- Body of a small geared gripper. Datum: back edge on the centre line, x forward; heights from the top face.
- Gear shafts at x = 14, y = ±12. On the left (+y) a micro servo, shaft up: tabs bear 10 below the top; case 22.8 across × 12.2, centred at y = 6.7; 2.2 mm screws at y = 20.5 and −7.1. The first screw runs on through and stands 6 proud as the jaws' stop. On the right, a 2.5 mm screw clamps a fixed steel sleeve onto the top.
- Idle pivots at x = 31.5, y = ±5.5: 3.96 mm steel journals, 4.2 long, enter from both faces and meet; they need 0.4 end play in all.
- Finger pivots swing at radius 29 about the gear shafts, to 60° outward. The fingers lie in the palm's plane and reach 4.5 round those pivots.
- Wrist lugs underneath: 2.2 mm screws at x = 3.5, y = ±8.5. The wrist's M2 screw head, 4 across, stands 1.6 into the back edge on the centre line, 5.5 below the top.
- Idle pivots take 26 N at stall. 50 a year.

Two journals of 4.2 mm meet inside the plate and need 0.4 mm of play, so it is 8 mm thick. The idle pivots are reamed to 4.0 mm after printing. At 26 N the bores see 26 / (4 × 8) = 0.8 MPa, which PETG takes with light infill and solid walls.

The servo's tabs bear 2 mm lower than the underside, so I add a 2 mm seat for each tab beside the 23.2 × 12.6 mm window. The plate is 49 mm wide to cover the outer tab screw and 35 mm long to hold the idle pivots.

The front corners are cut at 45° to a nose 19 mm wide. A square corner would stand 24.4 mm from the gear shaft, only 4.6 mm inside the finger pivot's path, and the finger fills 4.5 mm of that.

A small notch in the back edge clears the wrist's screw head. It prints top face down, with the seats growing upward and no support.

The part in FreeCAD (millimetres):

```python
"""Palm. Drawn with its back edge at x = 22.5 and its top face at z = 5.5."""

import FreeCAD as App
import Part
from FreeCAD import Vector

EDGE = 0.4
LEAD_IN = 0.5
FIT = 0.2
SMALL_PILOT = 1.7
PIVOT_PILOT = 2
PIVOT_D = 4
SMALL_LEAD_IN = 0.3
MIC_L = 22.8
MIC_W = 12.2
MIC_SHAFT = 5.3
MIC_TABS = 32
MIC_HORN = 13
MIC_HOLES = [(-MIC_SHAFT + x, 0) for x in (13.8, -13.8)]
TWIST_SEAT_X = 7.5
FLANGE_T = 4
FLANGE_POCKET = 2
FLANGE_X = TWIST_SEAT_X + MIC_HORN - FLANGE_POCKET
FLANGE_FACE = FLANGE_X + FLANGE_T
PALM_LUG_L = 7
PALM_LUG_Y = 8.5
GRIP_SEAT_H = 2
PALM_W, PALM_T, PALM_Z, PALM_FRONT, PALM_NOSE_W = 49, 8, -2.5, 57.5, 19
MODULE = 1.5
TEETH = 16
SECTOR_X, SECTOR_Y, IDLER_X, IDLER_Y = 36.5, MODULE * TEETH / 2, 54, 5.5
GRIP_SEAT_Z = PALM_Z - GRIP_SEAT_H
Z = Vector(0, 0, 1)
SIDES = (-1, 1)


def cut_holes(part, holes):
    """Bores each (mouth, direction, diameter, depth) into the part."""
    for mouth, way, d, depth in holes:
        part = part.cut(Part.makeCylinder(d / 2, depth, mouth, way))
    return part


def through(points, d, thickness, z=0):
    """Holes down through a plate that lies on z."""
    return [(Vector(x, y, z + thickness), -Z, d, thickness) for x, y in points]


def break_edges(part):
    """Chamfers the outlines of a plate's two faces."""
    return part.makeChamfer(EDGE, [e for e in part.Edges if e.BoundBox.ZLength < 0.01])


def rectangle(centre, width, length):
    """A level outline, with its width along x and its length along y."""
    x, y = width / 2, length / 2
    corners = [(-x, -y), (x, -y), (x, y), (-x, y), (-x, -y)]
    return Part.makePolygon([centre + Vector(a, b, 0) for a, b in corners])


def cut_pocket(part, centre, width, length, depth, lead_in=LEAD_IN):
    """Sinks a rectangle upwards into the face that it lies on, with a lead-in round its mouth."""
    outline = rectangle(centre, width, length)
    part = part.cut(Part.Face(outline).extrude(Z * depth))
    mouth = rectangle(centre, width + 2 * lead_in, length + 2 * lead_in)
    inner = rectangle(centre + Z * lead_in, width, length)
    return part.cut(Part.makeLoft([mouth, inner], True, True))


def cut_pivots(part, points, thickness, z=0):
    """Bores for the pivot sleeves through a plate that lies on z, with a lead-in at both ends."""
    sink = PIVOT_D / 2 + SMALL_LEAD_IN
    for x, y in points:
        part = part.cut(Part.makeCylinder(PIVOT_D / 2, thickness, Vector(x, y, z)))
        for height, way in ((z, Z), (z + thickness, -Z)):
            part = part.cut(Part.makeCone(sink, 0, sink, Vector(x, y, height), way))
    return part


PALM_SCREWS = [(FLANGE_FACE + PALM_LUG_L / 2, side * PALM_LUG_Y) for side in SIDES]
IDLER_PIVOTS = [(IDLER_X, side * IDLER_Y) for side in SIDES]
PALM_PILOTS = (through([(SECTOR_X, SECTOR_Y + y) for y, _ in MIC_HOLES], SMALL_PILOT, PALM_T + GRIP_SEAT_H, GRIP_SEAT_Z)
               + through(PALM_SCREWS, SMALL_PILOT, PALM_T, PALM_Z) + through([(SECTOR_X, -SECTOR_Y)], PIVOT_PILOT, PALM_T, PALM_Z))

half = [(FLANGE_FACE, PALM_W / 2), (PALM_FRONT - (PALM_W - PALM_NOSE_W) / 2, PALM_W / 2), (PALM_FRONT, PALM_NOSE_W / 2)]
outline = [Vector(x, y, PALM_Z) for x, y in [(x, -y) for x, y in half] + half[::-1]]
palm = Part.Face(Part.makePolygon(outline + outline[:1])).extrude(Z * PALM_T)
palm = palm.makeFillet(2.5, [e for e in palm.Edges if e.BoundBox.ZLength > PALM_T / 2])
# room for the horn screw's head
palm = palm.cut(Part.makeBox(5, 5, PALM_T, Vector(FLANGE_FACE - 2.5, -2.5, PALM_Z)))
palm = break_edges(palm)

# a seat for each of the servo's tabs
servo = Vector(SECTOR_X, SECTOR_Y - MIC_SHAFT, GRIP_SEAT_Z)
seat = Part.makeBox(MIC_W, MIC_TABS + 1, GRIP_SEAT_H, servo - Vector(MIC_W / 2, (MIC_TABS + 1) / 2, 0))
palm = palm.fuse(seat).removeSplitter()
palm = cut_pocket(palm, servo, MIC_W + 2 * FIT, MIC_L + 2 * FIT, PALM_T + GRIP_SEAT_H)
palm = cut_pivots(palm, IDLER_PIVOTS, PALM_T, PALM_Z)
palm = cut_holes(palm, PALM_PILOTS)

result = palm
Part.show(result)
```
